- Holds four ultrasonic sensors behind a window in the left side of a rover's cover.
- Datum: the window's centre, on the inner face of the 2 mm skin.
- Window: 254 mm long, 46 mm high. Four 4.5 mm holes round it, at ±136 mm along and ±16.5 mm up. Tapping screws of 3.9 × 13 are stocked.
- From rear to front the sensors aim square out, then 15°, 30° and 45° forward.
- Sensor: rim 43 mm across and 8 mm thick; its view needs a clear 39 mm. A circlip for a 43 mm bore can hold it.
- Sensors go in from behind, and one must be replaceable alone.
- Free depth behind the skin: 60 mm.
- Rain and dust reach the window. 50 a year.

Four tubes at four angles on one plate would need slides in a mould, and 50 a year can't carry any mould. Printed in PA12 powder, the angles cost nothing.

A 3 mm plate, 282 × 56 mm, laps the window on all sides. Each sensor has a 50 mm tube with a 39 mm mouth and a 43.3 mm seat behind it. The 2 mm step stops the sensor through a foam ring, and a groove 8.8 mm behind the step takes its circlip, so each comes out alone.

A tilted tube must sit deeper, or its seat would break through the face: 3.2 mm along its axis for the square one, 28.2 mm for the one at 45°. That one reaches 47 mm behind the skin, within the 60 allowed. Its mouth grows to 55 mm where it meets the face, so I centre it 95 mm from the middle, and it still clears the window's end by 4 mm.

Bosses 13 mm deep take the tapping screws.

Rain and dust would pass between a dry plate and the skin, and through the 0.15 mm gap round each sensor's rim. So the plate is bedded on the skin in a bead of neutral-cure silicone sealant, round the window and the screw holes. It stays there when a sensor is changed.

On each step lies a ring of soft closed-cell foam, 43 mm outside, 39 mm inside and 2 mm thick, which the circlip keeps squeezed. A 1.75 mm circlip in its 2.2 mm groove leaves only 0.45 mm of play, which would crush any foam and is little more than a print's error. The seat therefore runs 0.8 mm further forward than the sensor needs: the ring has 1.25 mm and is squeezed by 0.75 mm.

CAD program (FreeCAD, mm):

```python
"""Left sonar holder. The origin is the window's centre on the skin's inner face; x runs to the rover's rear, y up and z outward."""

import math
import FreeCAD as App
import Part
from FreeCAD import Vector

WINDOW_H = 46
SONAR_SCREW_RISE = 16.5
SONAR_D = 43
SONAR_T = 8
SONAR_MOUTH_D = 39
SONAR_TUBE_D = 50
SONAR_CLIP_D = 45.5  # DIN 472, 43
SONAR_SEAL_ROOM = 0.8  # and 0.45 of the circlip's play, for a foam ring 2 mm thick
SONAR_BANKS = {"front": (322, 171, [(-130, -30), (-62, -15), (0, 0), (62, 15), (130, 30)]),
               "right": (254, 136, [(-102, 0), (-42, 15), (22, 30), (95, 45)]),
               "left": (254, 136, [(102, 0), (42, -15), (-22, -30), (-95, -45)]),
               "single": (46, 33, [(0, 0)])}


def grid(dx, dy, z=0):
    return [App.Placement(Vector(x * dx / 2, y * dy / 2, z), App.Rotation()) for x in (-1, 1) for y in (-1, 1)]


def lifted(frames, z):
    return [frame * App.Placement(Vector(0, 0, z), App.Rotation()) for frame in frames]


def behind(frames, depth=0):
    """The same spots on the far side of a wall, facing the other way."""
    return [frame * App.Placement(Vector(0, 0, -depth), App.Rotation(Vector(1, 0, 0), 180)) for frame in frames]


def sonar_seats(bank):
    """Each sonar's face, just far enough back along its aim to clear the holder's plate."""
    aims = [(App.Placement(Vector(x, 0, 0), App.Rotation(Vector(0, 1, 0), aim)), aim) for x, aim in SONAR_BANKS[bank][2]]
    return [frame * App.Placement(Vector(0, 0, -4 - SONAR_TUBE_D / 2 * abs(math.tan(math.radians(aim)))), App.Rotation())
            for frame, aim in aims]


def holes(places, d, depth):
    """Holes that run from each place against its z."""
    return [Part.makeCylinder(d / 2, depth, Vector(0, 0, -depth)).transformed(place.toMatrix()) for place in places]


bank = "left"

span, seats = SONAR_BANKS[bank][1], sonar_seats(bank)
screws = grid(2 * span, 2 * SONAR_SCREW_RISE)

length, width = 2 * span + 10, WINDOW_H + 10
plate = Part.makeBox(length, width, 3, Vector(-length / 2, -width / 2, -3))
plate = plate.makeFillet(4, [e for e in plate.Edges if e.BoundBox.ZLength > 1])
posts = [Part.makeCylinder(4.8, 13, screw.Base - Vector(0, 0, 13)) for screw in screws]
tubes = [Part.makeCylinder(SONAR_TUBE_D / 2, 70).transformed(frame.toMatrix()) for frame in lifted(seats, -SONAR_T - 4)]
holder = plate.multiFuse(posts + tubes)
holder = holder.cut(Part.makeBox(400, 200, 100, Vector(-200, -100, 0))).removeSplitter()

holder = holder.cut(holes(behind(seats), SONAR_MOUTH_D, 60))
holder = holder.cut(holes(lifted(seats, SONAR_SEAL_ROOM), SONAR_D + 0.3, SONAR_SEAL_ROOM + SONAR_T + 5))
holder = holder.cut(holes(lifted(seats, -SONAR_T), SONAR_CLIP_D + 0.2, 2.2))
holder = holder.cut(holes(screws, 3, 13))

result = holder.removeSplitter()
Part.show(result)
```
